A hinge bolt joins the lifting eye of a plate clamp to its fork and works purely in shear; this nut only keeps it from sliding out. The bolt has an M16 × 1.5 thread that ends 10 mm beyond a shoulder, and the shoulder stands 0.3 mm proud of the fork's cheek, so that the joint stays free. A 4.5 mm hole crosses the thread, centred 5.4 mm from the shoulder. The fork has a ledge 19 mm from the bolt's axis, and a spanner must still go on. The nut must not work loose in years of swinging and rain, yet has to come off for repair. We need 3,000 a year.

With no axial load to speak of, a low nut will do: 10 mm high, flush with the bolt's end. I saw it from 24 mm hexagon bar in C45, then face, tap and blacken it. Its corners reach less than 14 mm from the axis, so it turns clear of the ledge.

It tightens on the bolt's shoulder and not on the cheek, which keeps the hinge free. A 3 mm spring pin locks it, driven through a hole at mid-height that runs from flat to flat. A standard 24 mm pin fills that width, and 3.5 mm of steel is left above and below.

The holes seldom meet when the nut is tight. Backing it off by up to half a turn lines them up and moves it 0.75 mm at most. The bolt's 4.5 mm hole allows for that, so nut and bolt need not be drilled as a pair. The 30° bevels take the sharp corners off both faces.

The part in CadQuery (millimetres):

```python
"""Hinge nut. A low nut: the bolt works in shear, and the nut only keeps it in."""

from math import cos, radians, tan
import cadquery as cq

THREAD_D = 16
HEX = 24
HEX_H = 10
HEX_BEVEL = 30
SMALL_PIN_D = 3


def hexagon(across, height):
    face, run = across / 2 - 0.5, across / 4
    drop = run * tan(radians(HEX_BEVEL))
    bevel = (
        cq.Workplane("XZ")
        .polyline([(0, 0), (face, 0), (face + run, drop), (face + run, height - drop), (face, height), (0, height)])
        .close()
        .revolve(360, (0, 0, 0), (0, 1, 0))
    )
    return cq.Workplane("XY").polygon(6, across / cos(radians(30))).extrude(height).intersect(bevel)


def cross_hole(diameter, z):
    return cq.Workplane("XZ", origin=(0, 0, z)).circle(diameter / 2).extrude(HEX, both=True)


nut = (
    hexagon(HEX, HEX_H)
    .cut(cq.Workplane("XY").circle(THREAD_D / 2).extrude(HEX_H))
    .cut(cross_hole(SMALL_PIN_D, HEX_H / 2))
)

result = nut
```
